In a servo's gearbox one gear cluster turns on a fixed, hardened 3 mm pin, high above the housing. Something must keep it from sliding down the pin.

The pin stands in a 7 mm boss. The cluster's lower face runs 10.1 mm above that boss, at up to 82 rpm, and should keep 0.15 mm of end play. Its face around the pin is 5.8 mm across. The teeth are straight, so the part carries little more than the cluster's weight. All of it runs in grease.

Two gears turn close by. Their tips pass 3.2 mm and 3.8 mm from the pin's axis. We build 3,000 gearboxes a year, with one of these in each.

A plain tube dropped over the pin does the job. Its length is 10.1 - 0.15 = 9.95 mm, which leaves the end play asked for. The bore is 3.1 mm, so it slides on to the 3 mm pin by hand, and pin and cluster keep it captive without any fastening.

An outside diameter of 4.5 mm leaves a 0.7 mm wall and stays 0.9 mm clear of the nearer gear. It is also a bar size, so the outside needs no turning: the part is drilled, parted off and faced to length.

Brass C360 cuts cleanly and runs well in grease against the steel cluster. With almost no load, strength decides nothing.

The part in build123d (millimetres):

```python
"""Spacer."""

from build123d import *

END_PLAY = 0.15  # at each end of the gear cluster
SPACER_D, SPACER_BORE = 4.5, 3.1
PIN_BOSS_Z = 3.5
FIRST_WHEEL_Z = 13.6
SPACER_L = FIRST_WHEEL_Z - END_PLAY - PIN_BOSS_Z
d = SPACER_D
hole = SPACER_BORE
length = SPACER_L
z = 0

with BuildPart() as tube:
    with BuildSketch(Plane.XY.offset(z)):
        Circle(d / 2)
        Circle(hole / 2, mode=Mode.SUBTRACT)
    extrude(amount=length)

result = tube.part
```
